Each of a robot's two 30 kg batteries must be held down by something that a crew can remove in the field; that makes 60 a year. Take the battery's top and its centre line as datum. The hull's walls stand 314.6 mm apart, each 12.7 mm thick, with two 6.6 mm holes for M6 screws from outside, 10 mm either side of the centre line and 10.35 mm above the battery. A foam pad 6 mm thick goes between, and should be squeezed to 4 mm. Carrying straps leave a free lane 48 mm wide across the battery's top. Its two live posts stand 236 mm apart, both 50 mm to the same side of the centre line, and reach 32 mm above the top with their studs. Allow for the battery being thrown upwards at 3 g over kerbs.

A straight bar between the walls is enough, so I saw it from stock flat: 38.1 x 12.7 mm 6061-T6. With its middle at the screws' height, its underside lies 4 mm above the battery, just what the pad needs. In its insulating sleeve, about 1 mm thick, the bar leaves about 4 mm to the straps on each side.

At 3 g the battery pushes with 883 N. Taken at mid-span, that bends the bar with 883 × 314 / 4 = 69 N·m, or 68 MPa on a section of 1,024 mm³, well within the alloy's strength.

The length is 314.1 mm, so it drops between welded walls with 0.25 mm at each end. Each end has two M6 threads, 15 mm deep. Two screws, not one, keep the bar from rolling on its pad. There is nothing else to machine. A bare bar is a hazard, though: at 314 mm it is longer than the 236 mm between the live posts, and shorts the battery if a crew drops it across them. So I put an insulating shrink sleeve over its whole length. It is trimmed flush with the ends, which have only 0.25 mm to the walls; the two bare end faces lie too far apart to touch both posts at once. The sleeve is cut away to the pad's outline and the pad is glued in there, so that it covers the bare metal and is still squeezed to 4 mm.

CAD program (FreeCAD, mm):

```python
"""Cross bar. The origin is the bar's middle, 10.35 mm above the battery's top; x runs from wall to wall and z up."""

import FreeCAD as App
import Part
from FreeCAD import Vector

T13 = 12.7
T38 = 38.1
ROUGH_PLAY = 0.5
SIDES = (1, -1)

HULL_X = 170
INSIDE_X = HULL_X - T13
BAR_END = INSIDE_X - ROUGH_PLAY / 2
BAR_SCREW_Y = (-10, 10)


def holes(points, way, diameter, depth):
    """Holes into the face that looks that way. One at a thread's size is tapped."""
    return [Part.makeCylinder(diameter / 2, depth, p, -way) for p in points]


# An insulating shrink sleeve goes over the bar, flush with its ends and cut away under the pad; it isn't drawn
bar = Part.makeBox(2 * BAR_END, T38, T13, Vector(-BAR_END, -T38 / 2, -T13 / 2))
for side in SIDES:
    points = [Vector(side * BAR_END, y, 0) for y in BAR_SCREW_Y]
    bar = bar.cut(holes(points, Vector(side, 0, 0), 6, 15))

result = bar
Part.show(result)
```
